The auger of a pellet grill turns at 2 rpm in a bronze bush. This part holds the bush at the drive end and comes out with the auger for service.

From the auger's axis, y to the rear and z up:

- It lies against a 5 mm steel wall with a 41 mm hole round the axis. M5 threads in the wall are at (22, -27) and (-22, 27).
- The motor's long screws pass through this part into those threads, over 10 mm spacers that press on its outer face.
- The bush is 22 mm outside and 16 mm long, with a 28 × 3 mm flange on the wall's side. It is pressed in.
- In a jam the motor stalls at 6 N m, and the auger, of 35 mm pitch, pushes the flange outward with up to 1,080 N.
- The wall ends 38 mm below the axis. Its front edge slants, from y = -16 at the bottom to y = -50 at 41 mm above the axis.
- Dusty, dry and warm. 300 a year.

The part needs a true bore and enough depth to hold a bush square. I use 8 mm mild steel plate, laser-cut and painted, with the 22 mm bore reamed for the press fit. The bush then has 8 mm of grip, and its flange sits on the inner face, so auger thrust seats it instead of pushing it out.

The thrust bends the plate between the two screws, 70 mm apart: 1,080 × 70 ÷ 4 = 18.9 N m. Across the bore about 60 mm of plate is left, so the stress is 18,900 ÷ (60 × 8² ÷ 6) = 30 MPa.

The outline is 64 × 74 mm with 8 mm corners. It leaves 10 mm from each screw's centre to the edges, covers the 41 mm hole and ends 1 mm above the wall's lower edge. Its lower front corner overhangs the wall's slanting edge by up to 13 mm, clear of the hole and both screws. The screw holes are 5.5 mm, so the motor's screws pass freely.

The part in FreeCAD (millimetres):

```python
"""Bearing plate. The motor's screws hold it, and the auger draws out with it through the service opening.

The origin is on the auger's axis, at the wall's outer face. Here x points to the rear and y up (the brief's y and z), and z away from the wall.
"""

import FreeCAD as App
import Part
from FreeCAD import Vector

THICK = 8
CLEAR = {4: 4.5, 5: 5.5, 6: 6.6, 8: 9, 10: 11}
MOTOR_BOLTS = [(22, -27), (-22, 27)]
BEARING_PLATE = (64, 74)
BUSH_D = 22


def plate(w, h, t, radius=0):
    part = Part.makeBox(w, h, t, Vector(-w / 2, -h / 2, 0))
    if not radius:
        return part
    upright = [e for e in part.Edges if abs(e.tangentAt(e.FirstParameter).z) > 0.99]
    return part.makeFillet(radius, upright)


bearing = plate(*BEARING_PLATE, THICK, 8)
bearing = bearing.cut(Part.makeCylinder(BUSH_D / 2, THICK))
for x, y in MOTOR_BOLTS:
    bearing = bearing.cut(Part.makeCylinder(CLEAR[5] / 2, THICK, Vector(x, y, 0)))

result = bearing
Part.show(result)
```
